An oil cylinder lifts the arm of a sewer robot. This pin joins the cylinder's rod to the arm's fork. All distances count from the fork's middle plane, toward its open side.

1. The rod's eye is 10 mm wide, centred on 0, with a 14 mm bore. It swings through about 110° on the pin.
2. The fork's cheeks have their inner faces at -30 and +30. Their common 14 mm hole opens at +41 and ends blind at -40.5.
3. An M5 set screw meets that hole squarely from below at +35; its tip stops 6.2 mm from the axis.
4. The cylinder pushes with up to 6.4 kN, when its relief valve opens at 130 bar.
5. Silt and sewage reach the pin. It must come out again from the open side.
6. Quantity: 40 a year.

The load sits in the middle of a wide fork, so bending decides. Half of 6.4 kN acts at the middle of each cheek's 10 mm of support, 35 mm out. The moment is 3,200 × (35 − 2.5) = 104,000 N·mm, which gives 390 MPa on a 13.96 mm pin. Soft stainless would yield, so I take 420 and induction-harden the shank. Grinding it then gives the rod's eye a hard track that silt wears slowly.

The pin is 80 mm long, from -40 to +40, so it ends 1 mm below the open face. Both ends have a 1 mm chamfer to find the second cheek.

A flat 6.5 mm wide lies under the set screw, 6.2 mm from the axis. It stops the pin from turning and wandering, and keeps the screw's burr below the ground surface.

Nobody can push the pin out of a blind hole, so its outer end has an M5 thread, 8 deep, for a puller screw. It is drilled and tapped from the tailstock before the flat is milled.

The part in CadQuery (millimetres):

```python
"""Crank pin. A screw in its end draws it out of its blind hole.

z = 0 is the fork's middle plane, z runs toward its open side, and +y is down.
"""

import cadquery as cq

FAR = 100  # much wider than the pin
RUNNING = 0.04  # off the pin's diameter, so that the rod's eye swings on it
CRANK_D = 14
PIN_SCREW_Y = 35
PIN_SCREW_D = 5
PIN_FLAT = 0.8
PULLER_DEPTH = 8
YOKE_FAR_Y = 41

pin = (
    cq.Workplane("XY", origin=(0, 0, -40))
    .circle((CRANK_D - RUNNING) / 2)
    .extrude(40 + YOKE_FAR_Y - 1)
    .faces("<Z or >Z")
    .edges()
    .chamfer(1)
    .faces(">Z")
    .workplane()
    .hole(5, PULLER_DEPTH)
)

# A flat across the pin, under the tip of its set screw.
screw_flat = cq.Workplane("XY", origin=(0, CRANK_D / 2 - PIN_FLAT, PIN_SCREW_Y)).box(
    FAR, 5, PIN_SCREW_D + 1.5, centered=(True, False, True)
)

result = pin.cut(screw_flat)
```
